Two spring contacts pick up current from the wet, removable cell of a toy car. This part holds them in the car's body. Positions are (across from the centre plane, behind the front axle, above the floor), in mm.

- Body floor: 26.5 to 27.6 high, with an opening 19.3 wide from 18.9 to 24 back. Ahead of it there is no floor between the decks: that gap, 12 wide, is open forward to a crossbar at 13.4. A hoop stands over the gap from 15.5 to 17.3 back, with 11.5 clear between its legs and its crosspiece 35 high. The part enters from below by hand.
- Decks flank it at ±6, with their tops at 30.8 and their undersides, over the opening, at 27.8.
- Each contact stands on a folded strip leg 2.6 wide and 1.1 thick, at (±3.4, 18.5). The folds' centres are 28.3 high on the left and 29.6 on the right. They are pushed in from above.
- The cell's tabs, 3.8 wide, lie over the contacts from 21.6 back. Their undersides are at 32.1 left and 33.4 right.
- The contacts push down with 1.4 N in all.
- Fingers reach in when the cell is out, and must not ruin the contacts.
- Salt water drips here.
- 100,000 a year.

The contacts push this block back out the way it came in, so two hooks reach up and rest on the decks. Each is 1 mm thick, about 3.2 mm long, and bends 0.4 mm on the way in: a strain of 1.5 × 1 × 0.4 / 3.2², about 6%. PP takes that once, and it also ignores salt water. The mould's core reaches each barb through a window beneath it, so no slide is needed.

Each contact's leg goes into a socket 2.56 by 1.06 mm, a little under the folded strip, so the fold's spring and a light squeeze hold it. The sockets stand at different heights to suit the two tabs. Each has a lead-in above and a drain below, so brine does not sit round the metal.

Behind each socket a post ends 0.6 mm below the tab. A finger pressing on the spring meets the post before it bends the strip for good. In front, a small visor covers the sockets.

The part in build123d (millimetres):

```python
"""Terminal block. Holds both terminals; its visor stands in front of them, under the hoop of the car's body."""

from math import cos, hypot, radians, tan
from build123d import *

SIDES = (1, -1)                     # left and right
WALL, DRAFT = 1.1, 1
GRIP, RUN = 0.04, 0.2               # a pressed hole is so much under its peg, a running one over its shaft
LEAD_IN = 0.3
TUB_Z = 26.5
FLOOR_Z = 27.6
CELL_KNEE = 24.2
CELL_Z = 31
DECK_X, DECK_Z = 6, CELL_Z - 0.2
HOOK_T, HOOK_Y, HOOK_BARB = 1, (21.4, 23.6), 0.4                # the two hooks of the terminal block
LAYER = 0.5
TAB_X = 3.4
FABRIC_PRESSED = 0.8
STACK_Z = CELL_Z + WALL
ANODE_Z = STACK_Z + LAYER + FABRIC_PRESSED
STRIP_T, STRIP_W, STRIP_R, TERMINAL_Y = 0.15, 2.6, 0.4, 18.5
TERMINAL_RUNS, TERMINAL_BENDS = (1.9, 2.4, 4.8, 0.7), (-180, -80, -45)     # return leg, leg, arm and tip, with the bends between
SOCKET_H = 1.2
BACKSTOP_X, BACKSTOP_Y, BACKSTOP_DROP = (2.1, 3.6), (22, 23.2), 0.6       # a post under each knuckle, so far below the tab
VISOR_Y, VISOR_Z = (15, 16.1), (32.2, 34.1)


def rectangle(u, v):
    return [(u[0], v[0]), (u[1], v[0]), (u[1], v[1]), (u[0], v[1])]


def both_sides(half):
    """A half outline with its mirror image."""
    return [*half, *[(-u, v) for u, v in reversed(half)]]


def inset(outline, by):
    """The outline with each edge moved inward, by one distance or by one for each edge."""
    n = len(outline)
    by = by if isinstance(by, list) else [by] * n
    edges = list(zip(outline, outline[1:] + outline[:1]))
    hand = 1 if sum(a[0] * b[1] - a[1] * b[0] for a, b in edges) > 0 else -1
    lines = []
    for (a, b), d in zip(edges, by):
        length = hypot(b[0] - a[0], b[1] - a[1])
        nu, nv = hand * (a[1] - b[1]) / length, hand * (b[0] - a[0]) / length
        lines.append((nu, nv, nu * a[0] + nv * a[1] + d))
    return [((c * e - b * f) / (a * e - b * d), (a * f - c * d) / (a * e - b * d)) for (a, b, c), (d, e, f) in zip(lines[-1:] + lines, lines)]


def at_z(z, outline):
    """A plan (x, y) set in space."""
    return [Vector(x, y, z) for x, y in outline]


def face(points):
    return Face(Wire.make_polygon(points))


def facets(*sections):
    """A straight loft through polygons, with flat facets."""
    faces = [face(sections[0]), face(sections[-1])]
    for low, high in zip(sections, sections[1:]):
        for a, b, c, d in zip(low, low[1:] + low[:1], high[1:] + high[:1], high):
            flat = abs((b - a).cross(d - a).normalized().dot(c - a)) < 1e-7
            faces += [face([a, b, c, d])] if flat else [face([a, b, c]), face([a, c, d])]
    return Solid(Shell(faces)).fix()


def drafted(place, outline, start, end, angle=DRAFT):
    """An outline drawn from start to end (place is at_z), narrowing by the draft angle."""
    return facets(place(start, outline), place(end, inset(outline, abs(end - start) * tan(radians(angle)))))


def pair(shape):
    return [shape, shape.mirror(Plane.YZ)]


def tab_z(side):
    """The underside of the cathode's tab on the left, or of the anode's on the right."""
    return STACK_Z if side > 0 else ANODE_Z


def terminal_z(side):
    """Height of a terminal's fold, so that its knuckle meets its tab."""
    rise = radians(-TERMINAL_BENDS[1])
    radius = STRIP_R + STRIP_T / 2
    knuckle = TERMINAL_RUNS[1] + TERMINAL_RUNS[2] * cos(rise) + radius + STRIP_T / 2
    return tab_z(side) - knuckle


low, fold = TUB_Z, STRIP_R + STRIP_T
with BuildPart() as part:
    add(drafted(at_z, both_sides([(5.8, 16.5), (5.8, 19.1), (9.45, 19.1), (9.45, CELL_KNEE - 0.4)]), low, FLOOR_Z + 0.1))
    add(facets(*(at_z(z, rectangle((-x, x), y)) for z, x, y in ((low, 5.8, (VISOR_Y[1] + 0.3, 17.5)), (VISOR_Z[0], 5.7, (VISOR_Y[1], 17.2))))))
    add(facets(*(at_z(z, rectangle((-x, x), (y, 17.2))) for z, x, y in ((VISOR_Z[0], 5.7, VISOR_Y[0]), (VISOR_Z[1] - 0.5, 4.7, VISOR_Y[0] + 0.1), (VISOR_Z[1], 4.3, VISOR_Y[0] + 0.6)))))
    for side in SIDES:      # sockets with a lead-in and a drain, and posts that keep a finger from bending the terminals for good
        x, z = side * TAB_X, terminal_z(side)
        add(drafted(at_z, rectangle((x - 2.3, x + 2.3), (16.8, TERMINAL_Y + 1.7)), low + 1, z + SOCKET_H))
        slot = inset(rectangle((x - STRIP_W / 2, x + STRIP_W / 2), (TERMINAL_Y - fold, TERMINAL_Y + fold)), GRIP / 2)
        add(facets(at_z(z - fold, slot), at_z(z + SOCKET_H - LEAD_IN, slot), at_z(z + SOCKET_H, inset(slot, -RUN))), mode=Mode.SUBTRACT)
        add(drafted(at_z, inset(slot, [0, 0.6] * 2), z - fold, low), mode=Mode.SUBTRACT)
        add(drafted(at_z, rectangle([side * edge for edge in BACKSTOP_X], BACKSTOP_Y), FLOOR_Z, tab_z(side) - BACKSTOP_DROP, 0.7))
    # hooks over the body's decks take the terminals' thrust; a window lies under each barb
    side = DECK_X - 0.03
    hook = [(side - HOOK_T - 0.08, FLOOR_Z), (side - 0.03, FLOOR_Z), (side, DECK_Z), (DECK_X + HOOK_BARB, DECK_Z), (DECK_X + HOOK_BARB, DECK_Z + 0.2), (side, DECK_Z + 1), (side - HOOK_T, DECK_Z + 1)]
    add(pair(facets(*([Vector(x, y + way * (z - FLOOR_Z) * tan(radians(0.6)), z) for x, z in hook] for y, way in zip(HOOK_Y, SIDES)))))
    add(pair(drafted(at_z, rectangle((side - 0.05, side + 1.3), (HOOK_Y[0] - 0.1, CELL_KNEE)), low, FLOOR_Z + 0.1)), mode=Mode.SUBTRACT)

result = part.part
```
